Two folding propeller blades turn on 6 mm shoulder screws, 60 mm apart, above a lower hub plate. This piece closes the hub from above, so that the screws are held at both ends; it rests on 12 mm washers over the blades' eyes. At 4,400 rpm each blade pulls outward with 2.5 kN, half of which comes here.

The lower plate is fixed to the motor by four M4 socket screws with 7 mm heads, at 9.55 mm either side of both centrelines. A crew in the field must be able to take those out, and lift off the propeller without separating its blades.

A plain bar would hide the four hub screws, and the propeller would have to be taken apart to reach them. Four notches, 8 mm wide and open to the long edges, let the 7 mm heads and the key pass.

The notches set the strength. They leave a waist 11.1 mm wide, and at 5 mm thickness half the pull gives 1,250 N / 55 mm² = 23 MPa. That is far below what 7075-T6 bears.

The ends are 22 mm wide and rounded about the pivots. The outline is laser-cut, which needs no tool, and the two pivot holes are reamed to 6.02 mm in a jig, because their spacing decides the balance.

CAD program (CadQuery, mm):

```python
"""Upper clamp."""

import math
import cadquery as cq


def sin(angle):
    return math.sin(math.radians(angle))


def cos(angle):
    return math.cos(math.radians(angle))


def polar(radius, angle):
    return radius * cos(angle), radius * sin(angle)


ROOT_ANGLES = (45, 135, 225, 315)
HUB_SCREWS = [polar(13.5, a) for a in ROOT_ANGLES]
BLADE_PIVOT = 30
CLAMP_W = 22
UPPER_CLAMP_T = 5
SHOULDER_HOLE = 6.02
HUB_NOTCH = 8


BLADE_BOLTS = [(-BLADE_PIVOT, 0), (BLADE_PIVOT, 0)]


def make_upper_clamp():
    """Its notches pass the hub screws, so that a propeller comes off in one piece."""
    return (
        cq.Workplane("XY")
        .slot2D(2 * BLADE_PIVOT + CLAMP_W, CLAMP_W)
        .extrude(UPPER_CLAMP_T)
        .faces(">Z")
        .workplane(origin=(0, 0, 0))
        .pushPoints([(x, y + math.copysign(HUB_NOTCH / 2, y)) for x, y in HUB_SCREWS])
        .slot2D(2 * HUB_NOTCH, HUB_NOTCH, 90)
        .cutThruAll()
        .pushPoints(BLADE_BOLTS)
        .hole(SHOULDER_HOLE)
    )


result = make_upper_clamp()
```
